People sit astride this pad for hours, with the thighs sloping down, and it's wiped with disinfectant daily. It covers a stiff nylon core, a shell about 410 mm wide and 315 mm deep. Measured from the seat plate below, with y to the rear of the column, the shell's top is about 27 mm up just ahead of the column. It rises to about 90 mm at the nose (y = -210) and droops to some 55 mm below the plate at 170 mm to each side (y = -90). A narrow pocket runs along the core under the nose. The pad may take up 520 x 400 mm in plan. It carries up to 1,000 N and must never slide or peel off. Volume is 20,000 a year.

Daily wiping rules out stitched covers, whose needle holes let liquid in. The pad is polyurethane foam that forms its own skin, cast straight onto the core, so it needs no glue or staples.

In plan it is about 470 x 350 mm. The nose is raised and narrow to sit astride, the wings fall away under the thighs, and the rear rises a little behind the sitter.

The whole saddle is 22 mm thick at the nose and 34 mm at the rear. Above the core that leaves about 17 mm of foam in front, where bulk would spread the legs, and 29 mm behind, where most of the weight rests.

The rim is rounded, with no hard edge against the thigh. It runs past the core's edge and 1.5 mm below it, so the pad can't slide. Foam also fills the pocket under the nose and keys the pad sideways there.

The rim also turns in 6 mm under the core's edge, as a lip that fills the 1.5 mm below it, all round except where the rib under the nose is in the way. If the rim stopped at the edge, only the foam's bond to the nylon would hold the pad down, because the pocket widens upward and lets its foam draw out. The lip hooks the rim under the core, so the pad doesn't rely on that bond alone.

CAD program (FreeCAD, mm):

```python
"""Saddle pad."""

import FreeCAD as App
import Part
from FreeCAD import Vector
from math import hypot, prod, radians, sin, tan

PLATE_HALF = [(58, -68), (92, 20), (92, 72)]
SADDLE_X, SADDLE_Y, CREST = (0, 30, 60, 110, 170, 220), (-210, -160, -90, -10, 60, 110), 20
SADDLE_Z = [  # the middle of the pad, one row for each y
    (98, 76, 28, -52, -113, -150),
    (90, 79, 49, -21, -90, -131),
    (62, 56, 42, 5, -45, -90),
    (37, 36, 35, 27, 5, -27),
    (44, 44, 44, 43, 36, 21),
    (63, 63, 62, 59, 50, 40)]
SADDLE_PLAN = [(0, -217), (71, -214), (138, -185), (176, -143), (209, -76), (218, 19), (152, 86), (73, 106), (0, 107)]
SADDLE_MIDDLE, PAD_FRONT, PAD_BACK, PAD_RIM = -20, 22, 34, 10
RIM_SHAPE = [(0.2, 0.98), (0.5, 0.86), (0.8, 0.64), (1.03, 0.4), (1, 0), (0.88, -0.5), (0.62, -0.86), (0.2, -0.98)]
RIM_SEAM = 3  # the ring at which the top ends in a seam
CORE_T = 3.6
CORE_SUNK = 1.5
CORE_SIZE = 0.96
LIP_W = 6  # how far the rim turns in under the core's edge
RIB_T = 2.6
NOSE_RIB_W, NOSE_RIB_FLARE, NOSE_RIB_SLOPE = 9, 5, 30
SPRUE_PAD = (0, -202, 92.5)


def slope(angle):
    return tan(radians(angle))


def through(stations, values, t):
    """The smooth curve through the values at these stations."""
    return sum(v * prod((t - b) / (a - b) for b in stations if b != a) for a, v in zip(stations, values))


def pad_middle(x, y):
    across = [hypot(a, CREST) for a in SADDLE_X]
    return Vector(x, y, through(SADDLE_Y, [through(across, row, hypot(x, CREST)) for row in SADDLE_Z], y))


def pad_point(x, y, side, inward=0):
    """A point on the pad's top (side 1) or underside (side -1), or so far within."""
    p = pad_middle(x, y)
    along_x = pad_middle(x + 0.1, y) - pad_middle(x - 0.1, y)
    along_y = pad_middle(x, y + 0.1) - pad_middle(x, y - 0.1)
    normal = along_x.cross(along_y).normalize()
    return p + normal * (side * (through((SADDLE_Y[0], SADDLE_Y[-1]), (PAD_FRONT, PAD_BACK), y) / 2 - inward))


def pad_plan(size=1, count=56):
    """Points round the saddle, from the back; they lie closer together over the nose."""
    # A point right beside each end makes the curve start and end along x
    back = SADDLE_PLAN[-1]
    right = [back, (0.001, back[1])] + SADDLE_PLAN[-2:0:-1]
    left = [(-x, y) for x, y in SADDLE_PLAN[:-1]] + [(-0.001, back[1]), back]
    curve = Part.BSplineCurve()
    curve.interpolate(Points=[Vector(x, y, 0) for x, y in right + left])
    edge = curve.toShape()
    length = edge.Length
    shares = [k / count + 0.1 * sin(radians(360 * k / count)) for k in range(count)]
    points = [edge.valueAt(edge.getParameterByLength(length * share)) for share in shares]
    return [(p.x * size, SADDLE_MIDDLE + (p.y - SADDLE_MIDDLE) * size) for p in points]


def closed(points, start=0):
    """The smooth ring through the points, with its ends at the point of this index."""
    curve = Part.BSplineCurve()
    curve.interpolate(
        Points=points,
        PeriodicFlag=True,
        Parameters=[float(k) for k in range(len(points) + 1)],
    )
    if start:
        curve.setOrigin(start + 1)
    return Part.Wire([curve.toShape()])


def pad_form():
    """The pad as two skins that meet in a seam on the rim: rings from the middle of the top to the middle of the underside."""
    sizes = (0.1, 0.2, 0.3, 0.4, 0.5, 0.6, 0.7, 0.8, 0.88, 0.94, 0.98)
    middle, rim = [pad_middle(*p) for p in pad_plan()], []
    for bulge, rise in RIM_SHAPE:
        rim.append([])
        for k, p in enumerate(middle):
            up = pad_point(p.x, p.y, 1) - p
            out = up.cross(middle[(k + 1) % len(middle)] - middle[k - 1]).normalize()
            rim[-1].append(p + out * (PAD_RIM * bulge) + up * rise)
    plans = [pad_plan(s) for s in sizes]
    top, under = ([[pad_point(*p, side) for p in plan] for plan in plans] for side in (1, -1))
    poles = [Part.Vertex(pad_point(0, SADDLE_MIDDLE, side)) for side in (1, -1)]
    skins = [
        [poles[0], *map(closed, top + rim[:RIM_SEAM + 1])],
        [*map(closed, rim[RIM_SEAM:] + under[::-1]), poles[1]],
    ]
    faces = [Part.makeLoft(skin, False, False, False, 8).Faces[0] for skin in skins]
    shell = Part.makeCompound(faces)
    shell.sewShape()
    return Part.Solid(shell)


def below_core(inward):
    """All that lies under the core's lower (CORE_SUNK) or upper face."""
    xs = [228 * (0.25 * u + 0.75 * u * abs(u)) for u in (k / 16 for k in range(-16, 17))]
    sheet = Part.BSplineSurface()
    sheet.approximate(
        Points=[[pad_point(x, y, -1, inward) for x in xs] for y in range(-222, 119, 20)],
        DegMin=1,
        DegMax=3,
        Continuity=2,
        Tolerance=0.03,
        ParamType="ChordLength",
    )
    return sheet.toShape().extrude(Vector(0, 0, -400))


def core_plan(inset=0):
    """All that lies within the core's edge, or so far inside it."""
    plan = pad_plan(CORE_SIZE)
    edge = [pad_point(*p, -1) for p in plan[5:] + plan[:5]]
    along = [edge[(k + 1) % len(edge)] - edge[k - 1] for k in range(len(edge))]
    edge = [p + a.cross(Vector(0, 0, 1)).normalize() * inset for p, a in zip(edge, along)]

    def grown(f, z):
        # The ends meet at the nose, where the rib interrupts the lip
        return closed([Vector(p.x * f, SADDLE_MIDDLE + (p.y - SADDLE_MIDDLE) * f, z) for p in edge], 24)

    # An inset one reaches lower, so that its foot doesn't coincide with the other's
    return Part.makeLoft([grown(1.015, -130 - inset), grown(0.98, 130)], True, True)


def nose_rib(inset):
    """The hollow rib under the nose, or the pocket in it, which the foam fills."""
    front, start = SADDLE_PLAN[0][1] + 22 + 2 * inset, PLATE_HALF[0][1] + 1.5 - 2 * inset
    width, length, height = NOSE_RIB_W - 2 * inset, start - front, 110
    flare = 2 * height * slope(NOSE_RIB_FLARE)

    def rectangle(w, l, z):
        x, y, middle = w / 2, l / 2, (front + start) / 2
        corners = [(-x, -y), (x, -y), (x, y), (-x, y), (-x, -y)]
        return Part.makePolygon([Vector(a, middle + b, z) for a, b in corners])

    rib = Part.makeLoft(
        [rectangle(width, length, 1), rectangle(width + flare, length + flare, 1 + height)],
        True,
        True,
    )
    sloped = Part.makeBox(600, 600, 400, Vector(-300, -300, 0))
    sloped.Placement = App.Placement(
        Vector(0, PLATE_HALF[0][1], 1 + 1.2 * inset),
        App.Rotation(Vector(1, 0, 0), -NOSE_RIB_SLOPE),
    ).multiply(sloped.Placement)
    return rib.common(sloped)


def core_top():
    x, y, z = SPRUE_PAD
    sprue_flat = Part.makeCone(3.4, 3, 3.5, Vector(x, y, z - 3.5))  # a flat for the sprue
    return core_plan().common(below_core(CORE_SUNK + CORE_T)).fuse(sprue_flat)


def make_saddle_pad():
    rib = nose_rib(RIB_T).common(below_core(CORE_SUNK + 2 * CORE_T))
    lip = below_core(CORE_SUNK).cut(core_plan(LIP_W)).cut(nose_rib(0))  # room for it under the core's edge, clear of the rib
    return pad_form().cut(core_top().cut(lip)).fuse(rib)


result = make_saddle_pad()
Part.show(result)
```
